Requirements for the finger grip of a small crank, which clamps the shank in a ham stand:

- It is welded on a 6 mm round stainless wire, whose last 12 mm are straight. The wire leaves the crank's screw at a right angle, and the grip's mouth is 11 mm from the screw's axis.
- Fingers are greasy and must not slip off the end while winding with up to 30 N.
- When the crank is wound fully in, the head of another screw passes 10 mm from the grip's axis.
- It is washed often, so fat must wipe off easily.
- It meets salt and food.
- 3,000 a year are needed.

Fingers slide outward on a greasy rod, so the free end needs something to stop them. I give it a 9.5 mm ball behind a short neck, 6.5 mm thick. The shape is smooth and wipes clean, where a knurl would hold fat.

The barrel is 9 mm thick and 26 mm long, and the whole grip 37 mm. Its end is then 48 mm from the screw's axis, and 30 N there gives 1.4 N·m. At 4.75 mm the largest radius stays well inside the 10 mm to the passing screw head.

A socket 6.1 mm wide and 12 mm deep takes the straight end of the wire and lines the grip up for welding. The wall round it is 1.45 mm, enough for a bead round the mouth.

The material is stainless 304, like the wire, so the joint needs no coating. The grip is turned from bar: barrel and socket first, then ball and neck with a round tool.

CAD program (CadQuery, mm):

```python
"""Crank grip."""

import cadquery as cq

EDGE = 0.5  # chamfer on turned pieces
SOCKET_D, SOCKET_L = 6.1, 12
GRIP_D, GRIP_L, BALL_D, BALL_AT, WAIST_D, WAIST_AT = 9, 26, 9.5, 32, 6.5, 28


def turned(*outline):
    """A solid about Z from (radius, z) corners."""
    return cq.Workplane("XZ").polyline(outline).close().revolve(360, (0, 0), (0, 1))


grip = turned((0, 0), (GRIP_D / 2 - EDGE, 0), (GRIP_D / 2, EDGE), (GRIP_D / 2, GRIP_L), (WAIST_D / 2, WAIST_AT),
              (WAIST_D / 2, BALL_AT), (0, BALL_AT))
grip = grip.union(cq.Workplane("XY", origin=(0, 0, BALL_AT)).sphere(BALL_D / 2))
grip = grip.cut(cq.Workplane("XY").circle(SOCKET_D / 2).extrude(SOCKET_L))

result = grip
```
